Front and rear of a spraying drone's hub stand open between two aluminium plates 40 mm apart, and this part closes them against spray and dust. Take the hub's centre as datum, with x out through the middle of the opening. The plates' edges run straight there at x = 138.7 mm, over 95 mm, then turn square to the arms, 144 mm from the centre. An arm leaves on each side at 30° to x; its clamp ends in a flange 50 mm wide, with its outer face 141 mm from the centre along the arm. Those are its sizes at mid-height; draft takes 0.2 mm off its outer face and each side toward either plate.

A foam strip 1.5 mm thick lies on the lower plate and seals when squeezed to 1 mm. The upper plate is 2 mm thick, is fitted last and may be drilled. Sunlight and farm chemicals reach the outside; there is no load beyond the foam. We use 1,000 a year.

The wall hangs from the upper plate and is 39 mm tall, which leaves the foam its 1 mm. The plates can then still bear on the clamps. ASA stands sunlight, and at 1,000 a year a simple mould is enough.

The mould pulls straight down from the top edge. With 0.6° of draft on both faces, the 2.5 mm wall thins to about 1.7 mm at its foot. The outer face starts flush with the plates' edge.

Each end turns in and, before draft, laps 2.5 mm over the clamp's flange with 0.05 mm between them. Draft on both parts leaves a lap of 2.3 mm and a gap of 0.26 mm down to mid-height, and 1.9 mm and 0.65 mm at the foot, still a narrow gap that silicone can fill. Two bosses, 6 mm across and 10 mm deep, take 2.9 mm tapping screws through the upper plate. They stand 5 mm in from the outer face, joined to the wall by short webs, and their 2.4 mm pilots open upward, so the tool needs no side cores.

CAD program (FreeCAD, mm):

```python
"""End wall. x and y start at the hub's centre; z = 0 is the upper plate's underside, and the wall hangs down from it."""

import math
import FreeCAD as App
import Part
from FreeCAD import Vector

DRAFT = 0.6  # degrees, on mouldings
LEAN = math.tan(math.radians(DRAFT))
HUB_GAP = 40
LOBE_R, LOBE_W = 144, 56
WALL_T, WALL_BOSS_D, WALL_BOSS_H, WALL_PILOT = 2.5, 6, 10, 2.4
WALL_SCREW_IN, WALL_SCREW_ALONG, WALL_LAP = 5, 16, 2.5
ROOT_OUT = 141
ROOT_W = 50
GASKET_SET = 1
WALL_H = HUB_GAP - GASKET_SET  # the walls stand on foam, so that the plates bear on the root clamps


def polar(angle, r, aside=0.0):
    """The point r out along a ray, and so far to its left."""
    c, s = math.cos(math.radians(angle)), math.sin(math.radians(angle))
    return Vector(r * c - aside * s, r * s + aside * c, 0)


END_START = polar(-30, LOBE_R, LOBE_W / 2)
END_RUN = (END_START, Vector(END_START.x, 0, 0))


def on_wall(run, along, inward):
    way = (run[1] - run[0]).normalize()
    return run[0] + way * along + Vector(-way.y, way.x, 0) * inward


def wall_screws(run):
    p = on_wall(run, WALL_SCREW_ALONG, WALL_SCREW_IN)
    return p, Vector(p.x, -p.y, 0)


def pin(d, p, length):
    """A round pin down from p, narrowing with the draft."""
    return Part.makeCone(d / 2, d / 2 - length * LEAN, length, p, Vector(0, 0, -1))


def both_sides(points):
    """Half an outline and its mirror image."""
    return points + [Vector(p.x, -p.y, 0) for p in reversed(points)]


def drafted(points, height):
    """A closed polygon at z = 0, drawn down and narrowing with the draft."""
    points = list(points)
    if sum(a.x * b.y - b.x * a.y for a, b in zip(points, points[1:] + points[:1])) < 0:
        points.reverse()
    foot = []
    for i, p in enumerate(points):
        before = (p - points[i - 1]).normalize()
        after = (points[(i + 1) % len(points)] - p).normalize()
        n1, n2 = Vector(-before.y, before.x, 0), Vector(-after.y, after.x, 0)
        inward = (n1 + n2) * (height * LEAN / (1 + n1.dot(n2)))
        foot.append(p + inward + Vector(0, 0, -height))
    wires = [Part.makePolygon(ps + ps[:1]) for ps in (points, foot)]
    return Part.makeLoft(wires, True, True)


def wall_plan(run):
    """Each end turns in and laps over a root clamp's flange."""
    way, out = (run[1] - run[0]).normalize(), polar(-30, 1)
    back, tip = ROOT_OUT + 0.05, ROOT_W / 2 - WALL_LAP
    along = (back - on_wall(run, 0, WALL_T).dot(out)) / way.dot(out)
    points = [on_wall(run, 0, 0), polar(-30, LOBE_R, tip), polar(-30, back, tip), on_wall(run, along, WALL_T)]
    return both_sides(points)


run = END_RUN

wall = drafted(wall_plan(run), WALL_H)
web = [on_wall(run, WALL_SCREW_ALONG + a, b) for a, b in ((-2, 1), (2, 1), (2, WALL_SCREW_IN), (-2, WALL_SCREW_IN))]
webs = [drafted([Vector(p.x, side * p.y, 0) for p in web], WALL_BOSS_H) for side in (1, -1)]
bosses = [pin(WALL_BOSS_D, p, WALL_BOSS_H) for p in wall_screws(run)]
wall = wall.multiFuse(webs + bosses).removeSplitter()
for p in wall_screws(run):
    wall = wall.cut(pin(WALL_PILOT, p, WALL_BOSS_H))

result = wall.removeSplitter()
Part.show(result)
```
